We need the piece that holds a plastic gearmotor upright on a robot car's deck. Take the deck's top face and the gearbox's flat inner face as datums. The gearbox is 18.8 thick and has two M3 through holes, one above the other, 3.75 and 21.25 above the deck; M3 x 30 screws come through it and take 2.4 high nuts on your far side. From below, two M3 x 8 screws come up through the 4 mm deck, 9 apart along the car, centred under the gearbox holes and 2.5 inboard of the gearbox's inner face.

The wheel's middle plane is 36.6 outboard of the gearbox's inner face, its axle is 20.3 along the car from the gearbox holes, and the floor pushes the wheel up with as much as 4.8 N. When the wheel stalls, the floor also pushes it sideways with 2.7 N and along the car with as much, 17.5 below the deck's top face. Pupils take the car apart and rebuild it every term. 16,000 a year, used indoors.

Repeated rebuilding asks for metal threads, and the shape is a plain bar, so I saw it from 5 x 15 flat 6061 bar, 25 long. The foot is milled, drilled and tapped; a jig places the cross holes.

Five millimetres leaves 1 mm beside an M3 thread, and the 30 mm motor screws still reach through 18.8 + 5 + 2.4. The foot tips about its inner edge: (4.8 N x 41.6 mm + 2.7 N x 17.5 mm) / 2.5 mm is 99 N, so about 50 N a screw. Along the car, (4.8 N x 20.3 mm + 2.7 N x 17.5 mm) / 9 mm puts up to 16 N more on the screw nearer the axle. That makes about 66 N, which 4 mm of aluminium thread holds easily. At the lower cross hole, some 245 N·mm gives about 5 MPa, and some 155 N·mm along the car adds about 1 MPa.

The lower cross hole passes between the two tapped holes. With 9 mm between their centres, 1.3 mm of metal stays on each side of it. The threads are 5.5 deep, drilled to 7.5, and a screw uses 4. The cross holes are 3.4, and 2 mm remains above and below them.

The model, in CadQuery:

```python
"""Motor block. z = 0 is the deck's top face; x = 0 is the middle of the bar's thickness, 2.5 from the gearbox's inner face; y runs along the car."""

import cadquery as cq

M3_CLEAR = 3.4
LOWER_Z = 13.5
LOWER_T = 4
LOWER_TOP = LOWER_Z + LOWER_T
WHEEL_R = 30
MOUNT_PITCH = 17.5
BLOCK_W, BLOCK_T, BLOCK_H, BLOCK_PITCH, BLOCK_THREAD, BLOCK_DRILLED = 15, 5, 25, 9, 5.5, 7.5
BLOCK_HOLES = [WHEEL_R - LOWER_TOP + k * MOUNT_PITCH / 2 for k in (-1, 1)]


def tapped_hole(thread, drilled):
    """A blind M3 hole upward from z = 0."""
    return (
        cq.Workplane("XZ")
        .polyline([(0, 0), (1.5, 0), (1.5, thread), (1.25, thread), (1.25, drilled), (0, drilled + 0.75)])
        .close()
        .revolve(360, (0, 0), (0, 1))
    )


block = (
    cq.Workplane("XY")
    .box(BLOCK_T, BLOCK_W, BLOCK_H, centered=(True, True, False))
    .cut(
        cq.Workplane("YZ")
        .pushPoints([(0, z) for z in BLOCK_HOLES])
        .circle(M3_CLEAR / 2)
        .extrude(BLOCK_T, both=True)
    )
)
for y in (-BLOCK_PITCH / 2, BLOCK_PITCH / 2):
    block = block.cut(tapped_hole(BLOCK_THREAD, BLOCK_DRILLED).translate((0, y, 0)))

result = block
```
